The finned metal cover of a drone's motor pod closes a round room full of electronics, and the joint between cover and housing must hold to IP67 after repeated opening. Both faces are 90 mm across with four ears of 4.5 mm radius, centred with their M3 screws on a 90 mm circle; the room's mouth is 82 mm, and metal stops hold the two faces 1.2 mm apart when the screws are tight. There are 400 such joints a year, outdoors and warmed by the electronics.

The stops fix the gap, so the thickness sets the seal's squeeze: 1.5 mm sheet in 1.2 mm gives 20 %, however hard the screws are pulled. Silicone takes the warmth and recovers when the cover is opened.

It is cut flat from sheet. The outside follows the housing with its four ears, so that it can be placed by eye and nothing stands out. The inside is 82 mm, level with the room's mouth.

The narrowest place is at the screws. Their 3.4 mm holes come within 45 - 1.7 - 41 = 2.3 mm of the room, and this strip keeps water that creeps along a screw from getting in. The ears carry the rubber round the outside of each hole as well.

The model, in FreeCAD:

```python
"""Cover gasket."""

import math
import FreeCAD as App
import Part
from FreeCAD import Vector

CLEAR = {3: 3.4, 4: 4.5, 5: 5.5, 6: 6.6, 8: 9}  # clearance holes
POD_D = 90
POD_FILLET = 8.5
LOBE_D, COVER_PCD = 9, 90
GASKET_T = 1.5
COVER_SEAT = 82


def polar(r, angle):
    return Vector(r * math.cos(math.radians(angle)), r * math.sin(math.radians(angle)), 0)


def circle_of(pcd):
    """Four holes on the diagonals."""
    return [polar(pcd / 2, 45 + 90 * k) for k in range(4)]


def round_holes(points, d, depth):
    return [Part.makeCylinder(d / 2, depth, p) for p in points]


def fillet_arc(start, end, centre):
    middle = centre + (start + end - centre * 2).normalize() * POD_FILLET
    return Part.Arc(start, middle, end).toShape()


def pod_plan():
    """Round pod with four lobes, the corners between them filleted."""
    pod_r, lobe_r, pitch_r = POD_D / 2, LOBE_D / 2, COVER_PCD / 2
    # each fillet's centre is POD_FILLET away from both the pod and the lobe
    to_pod, to_lobe = pod_r + POD_FILLET, lobe_r + POD_FILLET
    swing = math.degrees(math.acos((pitch_r**2 + to_pod**2 - to_lobe**2) / (2 * pitch_r * to_pod)))

    edges = []
    for k, lobe in enumerate(circle_of(COVER_PCD)):
        angle = 45 + 90 * k
        c1, c2 = polar(to_pod, angle - swing), polar(to_pod, angle + swing)
        p1, p4 = polar(pod_r, angle - swing), polar(pod_r, angle + swing)
        p2 = lobe + (c1 - lobe) * (lobe_r / to_lobe)
        p3 = lobe + (c2 - lobe) * (lobe_r / to_lobe)
        edges += [
            fillet_arc(p1, p2, c1),
            Part.Arc(p2, polar(pitch_r + lobe_r, angle), p3).toShape(),
            fillet_arc(p3, p4, c2),
            Part.Arc(p4, polar(pod_r, angle + 45), polar(pod_r, angle + 90 - swing)).toShape(),
        ]
    return Part.Face(Part.Wire(edges))


thickness = GASKET_T

gasket = pod_plan().extrude(Vector(0, 0, thickness))
seat = Part.makeCylinder(COVER_SEAT / 2, thickness)
result = gasket.cut([seat] + round_holes(circle_of(COVER_PCD), CLEAR[3], thickness))

Part.show(result)
```
